Roofing a racing drone's frame, this plate carries radios and a lamp deck. From the rotor pattern's centre (x, y; y toward the tail, mm), M3 posts stand at (±15, -39), (±15, 45), (±19, 97). Two 2 mm camera side plates push 4.5 mm tabs up at (±22, -39.25) and rise past it ahead of y = -45.5; the cameras load them with 6 N. On top go a 3 W transmitter (M3, 30.5 mm square about y = 12), a receiver (22 x 13 mm, taped down about (0, 42.3)), deck rails (2.2 mm screws, (±21.8, 30) and (±21.8, 54)), an antenna mount (M3, (-11.6, 52.3) and (-11.6, 66.5), its socket's elbow dipping between) and an 18 mm wide bracket (M2, (±5, 85)) that bends down from y = 92. Radio plugs stand below at (8, 63.5) and (14, 64), a cable tie's head rises at (0, 33), and leads rise near (0, -30). Behind y = -22 the shell leaves 25.5 mm each side. 600 a year.

The loads are small, so what shapes this plate is everything that must pass through it. It is routed from 2 mm 6061-T6 and anodised; the metal also spreads the transmitter's 3 W.

A 26 x 26 mm rear window stands over both radio plugs, so their leads can be plugged in once the plate is down. A 5 mm slot for the antenna elbow opens into it. A 16 x 7 mm window clears the cable tie's head, and a 38 x 24 mm one at the front passes the leads. Two more windows lie under the transmitter's side edges. The tail has a notch 20 mm wide, so the antenna bracket can bend down through it.

The tab slots are 2.2 mm wide and 6.1 mm long. Their round ends, left by the cutter, still clear the tabs' square corners. The plate is 48.8 mm wide, and 54 mm at the front, where the side plates' slots need metal outside them.

The part in CadQuery (millimetres):

```python
"""Top plate."""

import cadquery as cq

TOP_T = 2
M3_CLEAR = 3.2
DECK_Z, DECK_SLOPE = 68.2, 5
DECK = cq.Location((0, 0, DECK_Z), (-DECK_SLOPE, 0, 0))
STACK = 30.5
PLATE_HALF = 24.4
PLATE_FRONT_HALF = 27
PLATE_TAIL = 103
POSTS = [(side * x, y) for x, y in ((15, -39), (15, 45), (19, 97)) for side in (1, -1)]
TOP_FRONT, TOP_NOTCH = -44.5, (10, 91)
TOP_WINDOWS = (((0, -22), (38, 24)), ((0, 33), (16, 7)), ((6.5, 65), (26, 26)), ((16, 12), (9, 20)), ((-16, 12), (9, 20)))
PLATE_R = 3
CHEEK_X = 21
CHEEK_T = 2
TAB_PLAY = 0.2
HEAD_TAB = (-41.5, -37)
DECK_BOARD_UNDER = 4.4
DECK_PITCH = (5.8, 5.7)
DECK_FIRST = 97.3
DECK_SOCKET = (-2 * DECK_PITCH[0], DECK_FIRST - 6.5 * DECK_PITCH[1])
RAIL_X = 21.8
RAIL_FOOT_SCREWS = (30, 54)
RAIL_CLEAR = 2.4
VIDEO_Y = 12
SMA_HEX = 8
SADDLE_ROOF = 2
SADDLE_LEG = 6
SADDLE_PLAY = 0.2
SADDLE_UNDER = 0.5
BRACKET_SCREWS = (5, 85)
SIDES = (1, -1)


def both_halves(half):
    """An outline from its left half."""
    return [(x, y) for x, y in half] + [(-x, y) for x, y in reversed(half)]


def square(size, y=0):
    return [(a * size / 2, y + b * size / 2) for a in SIDES for b in SIDES]


DECK_SMA = DECK * cq.Location((*DECK_SOCKET, -DECK_BOARD_UNDER - SADDLE_UNDER - SADDLE_ROOF))  # the face that the deck socket's flange bears on
DECK_SMA_Y = DECK_SMA.toTuple()[0][1]
SADDLE_HALF = (SMA_HEX + SADDLE_PLAY) / 2
SADDLE_FEET = [(DECK_SOCKET[0], DECK_SMA_Y + side * (SADDLE_HALF + SADDLE_LEG / 2)) for side in SIDES]

BRACKET_HOLES = [(side * BRACKET_SCREWS[0], BRACKET_SCREWS[1]) for side in SIDES]
RAIL_FEET = [(side * RAIL_X, y) for side in SIDES for y in RAIL_FOOT_SCREWS]
TOP_M3_HOLES = POSTS + square(STACK, VIDEO_Y) + SADDLE_FEET

half, notch_y = TOP_NOTCH
plate = (
    cq.Workplane("XY")
    .polyline(both_halves([(half, notch_y), (half, PLATE_TAIL - 1), (PLATE_HALF, PLATE_TAIL - 1), (PLATE_HALF, -22), (PLATE_FRONT_HALF, -30), (PLATE_FRONT_HALF, TOP_FRONT)]))
    .close()
    .extrude(TOP_T)
    .edges("|Z")
    .fillet(2)
)

for (x, y), (width, length) in TOP_WINDOWS:
    window = (
        cq.Workplane("XY")
        .box(width, length, TOP_T, centered=(True, True, False))
        .edges("|Z")
        .fillet(PLATE_R)
        .translate((x, y, 0))
    )
    plate = plate.cut(window)

# for the deck socket's elbow and lead
lead_slot = cq.Workplane("XY").center(DECK_SOCKET[0] + 3, DECK_SMA_Y).slot2D(6 + 5, 5).extrude(TOP_T)
plate = (
    plate.cut(lead_slot)
    .edges("|Z")
    .edges(cq.selectors.BoxSelector((DECK_SOCKET[0] + 1, DECK_SMA_Y - 3, 0), (DECK_SOCKET[0] + 7, DECK_SMA_Y + 3, TOP_T)))
    .fillet(1)
)

tab_slots = (
    cq.Workplane("XY")
    .pushPoints([(side * (CHEEK_X + CHEEK_T / 2), sum(HEAD_TAB) / 2) for side in SIDES])
    .slot2D(HEAD_TAB[1] - HEAD_TAB[0] - 0.6 + CHEEK_T + TAB_PLAY, CHEEK_T + TAB_PLAY, 90)
    .extrude(TOP_T)
)

result = (
    plate.cut(tab_slots)
    .faces(">Z")
    .workplane(origin=(0, 0, TOP_T))
    .pushPoints(TOP_M3_HOLES)
    .hole(M3_CLEAR)
    .faces(">Z")
    .workplane(origin=(0, 0, TOP_T))
    .pushPoints(RAIL_FEET + BRACKET_HOLES)
    .hole(RAIL_CLEAR)
)
```
